Where the 20 mm rod of an underwater linear actuator leaves its dry aluminium housing, this part guides it and keeps out the sea at 500 m; 90 a year. The housing's 48 mm nose ends in a bore 34 mm wide and 6 mm deep, with an M30 × 1.5 thread below it down to 16 mm, and when the rod is drawn in, its full diameter ends 42 mm beyond the nose. It has to hold a 20 × 23 × 30 bronze bush, a 20 × 26 × 4.5 rod seal, a 20 × 26 × 3.5 wiper and an O-ring of 1.5 mm cord, and to stop the rod's inner end at full stroke against 6 kN.

One turned piece holds bush, seals and thread. Thread, pilot and bush seat are cut in one chucking, so the rod runs true to the housing. It is 6061-T6 like the housing, which avoids a galvanic pair at the joint.

The bush sits at the inner end, where the rod's end ring meets it as the stop. That pull passes the undercut behind the thread: 6000 N over 191 mm² is 31 MPa.

A 33.95 mm pilot centres the gland in the 34 mm bore. Its groove, 1.1 mm deep, squeezes the O-ring by a quarter. In the bore, beyond the bush, the seal's groove is 5 mm long and the wiper's 4 mm, both 26 mm in diameter.

The gland ends 39.5 mm beyond the nose, so the wiper always runs on full rod diameter. Its 48 mm collar tapers to 35 mm and has four spanner flats, 40 mm across.

The part in build123d (millimetres):

```python
"""Gland. z runs outward along the rod; the housing's nose ends at z = 114."""

from build123d import *

PLAY = 0.05  # running fits, taken off the shaft
NOSE_END = 114
NOSE_D = 48
ROD_D = 20
GLAND_START, GLAND_TAPER, GLAND_END, GLAND_D, GLAND_FLATS = 99, (116, 127), 153.5, 35, 40
GLAND_THREAD, GLAND_PILOT, GLAND_BUSH, SEAL_D, SEAL_AT, WIPER_AT = (30, 1.5), 34, (23, 30), 26, 136, 146


def rounded(points):
    """A polygon; a third number rounds that corner."""
    area = sum(a[0] * b[1] - a[1] * b[0] for a, b in zip(points, (*points[1:], points[0])))
    with BuildSketch() as sketch:
        Polygon(*[p[:2] for p in (points if area > 0 else points[::-1])], align=None)
        for x, y, radius in (p for p in points if len(p) == 3):
            fillet(sketch.vertices().sort_by_distance((x, y, 0))[0], radius)
    return sketch.sketch


def half_section(*points):
    """(radius, z) corners of a turned piece."""
    return Plane.XZ * rounded(points)


GLAND_RING_AT = NOSE_END - 2.8

thread, pilot, r, clear, seal = GLAND_THREAD[0] / 2, (GLAND_PILOT - PLAY) / 2, GLAND_D / 2, ROD_D / 2 + 0.2, SEAL_D / 2
outside = [(thread - 1, GLAND_START), (thread, GLAND_START + 1), (thread, NOSE_END - 8.5), (thread - 1.1, NOSE_END - 8.5), (thread - 1.1, NOSE_END - 5.5), (pilot - 0.3, NOSE_END - 5.5), (pilot, NOSE_END - 5.2),
           (pilot, GLAND_RING_AT - 1), (pilot - 1.1, GLAND_RING_AT - 1), (pilot - 1.1, GLAND_RING_AT + 1), (pilot, GLAND_RING_AT + 1), (pilot, NOSE_END),
           (NOSE_D / 2, NOSE_END), (NOSE_D / 2, GLAND_TAPER[0]), (r, GLAND_TAPER[1]), (r, GLAND_END - 4.5), (r - 3, GLAND_END)]
inside = [(clear + 1, GLAND_END), (clear, GLAND_END - 1), (clear, WIPER_AT + 4), (seal, WIPER_AT + 4), (seal, WIPER_AT), (clear, WIPER_AT), (clear, SEAL_AT + 5), (seal, SEAL_AT + 5), (seal, SEAL_AT), (clear, SEAL_AT),
          (clear, GLAND_START + GLAND_BUSH[1]), (GLAND_BUSH[0] / 2, GLAND_START + GLAND_BUSH[1]), (GLAND_BUSH[0] / 2, GLAND_START + 0.3), (GLAND_BUSH[0] / 2 + 0.3, GLAND_START)]
with BuildPart() as gland:
    revolve(half_section(*outside, *inside), Axis.Z)
    with BuildSketch(Plane.XY.offset(GLAND_TAPER[0] + 1)):
        Circle(NOSE_D)
        Rectangle(GLAND_FLATS, GLAND_FLATS, rotation=45, mode=Mode.SUBTRACT)
    extrude(amount=12, mode=Mode.SUBTRACT)

result = gland.part
```
